Design the vacuum chuck for a benchtop spin coater. It holds silicon wafers of 76.2 and 100 mm by their backs, and pulls off by hand for washing. Heights are from the hub's top face, on which it stands.

- Hub: 30 mm across, with two 2.5 mm drive pins on a 15 mm circle, 5 high.
- Shaft nose: 7.97 mm, 11 high, with a 3 mm vacuum bore and a 1.5 mm O-ring centred at 3.5.
- Splash ring's steel skirt: from 13 to 23. The wafer must spin level with it, to be caught if it breaks.

Vacuum is at least 50 kPa. At 7,000 rpm, a 100 mm wafer placed 0.5 mm off centre pulls sideways with 2.6 N. Speed is reached within 1 s; worst torque is 0.56 N m. The wafer's seat must run true within 0.05 mm. It meets photoresist, PGMEA and isopropanol. Yearly need: 150.

Grip comes first. Three ring grooves and a cross, 1 mm wide and 0.5 deep, cover about 335 mm². At 50 kPa they hold 335 × 0.05 = 17 N, so the off-centre wafer needs a friction coefficient of 2.6/17 = 0.15. The outer groove ends 3.5 mm inside the 50 mm rim, which seals, and both wafers cover it.

The face is at 17 mm, within the steel skirt's height. A 20 mm stem carries a disc only 4 mm thick, as its weight must be run up in 1 s; 6061 keeps it light.

The 8 mm socket is 12.5 mm deep, so the stem rests on the hub and not on the nose. Two notches take the pins. Their mouths flare by 1 mm a side, and the pins enter before the O-ring grips. Each pin pushes with 0.56/0.015 = 37 N.

Stem and socket are turned in one chucking, then the face is cut with the stem in a collet, lapped flat and hard anodised. The socket is plugged in the anodising bath: a coat 0.05 mm thick stands out by half of that all round, and would narrow the socket to 8 - 0.05 = 7.95 mm, too tight for the 7.97 mm nose.

The model, in build123d:

```python
"""Chuck. Vacuum chuck for wafers of 76.2 and 100 (SEMI M1); smaller ones take a smaller chuck on the same nose. Origin: the foot of its stem."""

from build123d import *

EDGE = 0.5  # chamfer on turned edges
NOSE_D = 8
NOSE_L = 11
PIN_D = 2.5
PIN_R = 7.5
PIN_PROUD = 5
CHUCK_D, CHUCK_H = 50, 17
CHUCK_T, CHUCK_STEM_D, CHUCK_HOLE, CHUCK_ROOT, CHUCK_BEVEL = 4, 20, 2.5, 1, 2
CHUCK_SOCKET_L, CHUCK_MOUTH_R, CHUCK_MOUTH_L = NOSE_L + 1.5, 0.4, 1
GROOVE_R, GROOVE_W, GROOVE_DEPTH = (7, 14, 21), 1, 0.5
PIN_NOTCH_R, PIN_NOTCH_W, PIN_NOTCH_H, PIN_LEAD_IN = PIN_R - 0.25, PIN_D + 0.1, PIN_PROUD + 0.5, 1
CUT = Mode.SUBTRACT


def outline(points, plane=Plane.XZ):
    """A closed outline; on XZ it is the half section (radius, height) of a turned piece."""
    with BuildSketch(plane) as sketch:
        with BuildLine():
            Polyline(*points, close=True)
        make_face()
    return sketch.sketch


r, stem, bore, under = CHUCK_D / 2, CHUCK_STEM_D / 2, NOSE_D / 2, CHUCK_H - CHUCK_T
with BuildPart() as chuck:
    revolve(outline([(bore + CHUCK_MOUTH_R, 0), (stem - EDGE, 0), (stem, EDGE), (stem, under - CHUCK_ROOT), (stem + CHUCK_ROOT, under),
                     (r - CHUCK_BEVEL, under), (r, under + CHUCK_BEVEL), (r, CHUCK_H), (CHUCK_HOLE / 2, CHUCK_H),
                     (CHUCK_HOLE / 2, CHUCK_SOCKET_L), (bore, CHUCK_SOCKET_L), (bore, CHUCK_MOUTH_L)]), Axis.Z)
    with BuildSketch(Plane.XY.offset(CHUCK_H)):
        for radius in reversed(GROOVE_R):
            Circle(radius + GROOVE_W / 2)
            Circle(radius - GROOVE_W / 2, mode=CUT)
        for angle in (0, 90):
            Rectangle(2 * GROOVE_R[-1], GROOVE_W, rotation=angle)
    extrude(amount=-GROOVE_DEPTH, mode=CUT)
    with BuildSketch(), PolarLocations(stem, 2, start_angle=90):
        SlotCenterToCenter(2 * (stem - PIN_NOTCH_R), PIN_NOTCH_W)  # notches for the drive pins
    extrude(amount=PIN_NOTCH_H, mode=CUT)
    with BuildSketch(), PolarLocations(stem, 2, start_angle=90):
        SlotCenterToCenter(2 * (stem - PIN_NOTCH_R), PIN_NOTCH_W + 2 * PIN_LEAD_IN)  # their flared mouths
    extrude(amount=PIN_LEAD_IN + EDGE, taper=45, mode=CUT)

result = chuck.part
```
